This shaft carries the orbiting scroll of a vacuum pump round a 4 mm radius at 1,725 rpm. Stations are in mm from the scroll joint toward the motor.

- 14.2–44.2: two 20×52×15 bearings, on an axis 4 mm off the shaft's own.
- 52–77: counterweight, 36 mm bore, heavy side opposite the crank pin. Its M5 set screw is at 64.5, on the pin's side.
- 77–78: shim, 30 mm bore, chosen for each pump to set the scroll's tip gap.
- 78–94 and 102–118: two 30×62×16 bearings with a spacer between.
- From 118: coupling hub, 22 mm bore, 6 mm key on the pin's side. A washer bears on the hub at 129.

The scroll pulls outward with about 550 N, turning with the shaft, and forward with 1.7 kN. The motor gives 3.1 N·m. The shaft must slide out of its main bearings by hand when a shim is changed. Each pump has one, so plan for 3,000 a year.

The bearings set most diameters, and their position sets the scroll's clearances, so the seats are ground. I turn the shaft from 42CrMo4 bar that comes hardened and tempered, so no later hardening can bend it.

The load turns with the shaft, so it always presses on the same side of the inner rings and they do not creep. A push fit is therefore enough: the seats are 19.99 and 29.99 mm, and the shaft slides out for another shim.

Each end has an M10 thread for a clamping screw; 1.7 kN on its 58 mm² is 29 MPa. The pin ends 1 mm short of its front bearing's face, and the journal 1 mm short of the rear one's, so the clamping lands on the rings.

A flat 1 mm deep on the 36 mm collar takes the counterweight's set screw and fixes its angle. The keyway is open at the shaft's end, where the washer shuts the key in.

Both ground seats have a relief at their shoulders, at 44.2 and 77, 2 mm wide and 0.3 mm deep. In a plain corner a grinding wheel leaves a fillet, and the shim would ride up on it and upset the tip gap. The shim lies over its relief, so it can sit 0.3 mm off centre; that does no harm, as it is clamped flat between the shoulder and the bearing.

The model, in CadQuery:

```python
"""Crankshaft."""

import cadquery as cq

THROW = 4
TIP_GAP = 0.3
POCKET_Z = 13.9
M10_HOLE = (10, 18, 8.5, 23)
CRANK_BEARING, MAIN_BEARING = (20, 52, 15, 10, 9), (30, 62, 16, 9.9, 12)  # 7304, 7206, both sealed: bore, outside, width, ball, balls
PIN_S, SHOULDER_S = TIP_GAP + POCKET_Z, TIP_GAP + POCKET_Z + 2 * CRANK_BEARING[2]
COLLAR_S, COLLAR_D, JOURNAL_S, LAND_S, TAIL_D, TAIL_L = 52, 36, 77, (94, 102), 22, 10
TAIL_S = LAND_S[1] + MAIN_BEARING[2]
CRANK_END, KEY_S = TAIL_S + TAIL_L, TAIL_S + 0.9
KEY_W = 6
KEY_SUNK = 3.5
FLAT = 1
SLIP = 0.04
RELIEF_W, RELIEF_H = 2, 0.3  # where the grinding wheel runs out, at the shoulder of each seat


def turned(*points):
    """An outline of (radius, z), revolved."""
    return cq.Workplane("XZ").polyline(points).close().revolve(360, (0, 0), (0, 1))


def tapped(d, deep, core, drilled):
    """A blind tapped hole, down from z = 0."""
    return turned((0, 0), (d / 2, 0), (d / 2, -deep), (core / 2, -deep), (core / 2, -drilled), (0, -drilled - 0.3 * core))


PIN_R, JOURNAL_R = (CRANK_BEARING[0] - 0.01) / 2, (MAIN_BEARING[0] - 0.01) / 2
COLLAR_R, TAIL_R = (COLLAR_D - SLIP) / 2, (TAIL_D - SLIP) / 2
CRANK_PIN = [(9.5, PIN_S + 1), (PIN_R, PIN_S + 2), (PIN_R, SHOULDER_S - RELIEF_W), (PIN_R - RELIEF_H, SHOULDER_S - RELIEF_W), (PIN_R - RELIEF_H, SHOULDER_S),
             (13, SHOULDER_S), (13, COLLAR_S)]
CRANK_BODY = [(COLLAR_R, COLLAR_S), (COLLAR_R, JOURNAL_S - 0.5), (COLLAR_R - 0.5, JOURNAL_S), (JOURNAL_R - RELIEF_H, JOURNAL_S),
              (JOURNAL_R - RELIEF_H, JOURNAL_S + RELIEF_W), (JOURNAL_R, JOURNAL_S + RELIEF_W), (JOURNAL_R, TAIL_S - 2), (14.5, TAIL_S - 1),
              (TAIL_R, TAIL_S - 1), (TAIL_R, CRANK_END - 0.5), (TAIL_R - 0.5, CRANK_END)]


def tail_keyway():
    """Along z, on the pin's side, open at the crankshaft's end, where the washer shuts the key in."""
    floor = TAIL_D / 2 - KEY_SUNK
    return (
        cq.Workplane("ZX", origin=(0, floor, 0))
        .center(KEY_S + TAIL_L, 0)
        .slot2D(2 * TAIL_L, KEY_W)
        .extrude(TAIL_D - floor)
    )


pin = turned((0, CRANK_PIN[0][1]), *CRANK_PIN, (0, COLLAR_S)).translate((0, THROW, 0))
pin_hole = tapped(*M10_HOLE).rotate((0, 0, 0), (1, 0, 0), 180).translate((0, THROW, CRANK_PIN[0][1]))

middle = (COLLAR_S + JOURNAL_S) / 2
flat = cq.Workplane(origin=(0, COLLAR_D / 2 - FLAT, middle)).box(20, COLLAR_D / 2 + FLAT, 8, centered=(True, False, True))

crank = (
    turned((0, COLLAR_S), *CRANK_BODY, (0, CRANK_END))
    .cut(tapped(*M10_HOLE).translate((0, 0, CRANK_END)))
    .union(pin)
    .cut(pin_hole)
    .cut(tail_keyway())
    .cut(flat)  # flat for the set screw
)

result = crank
```
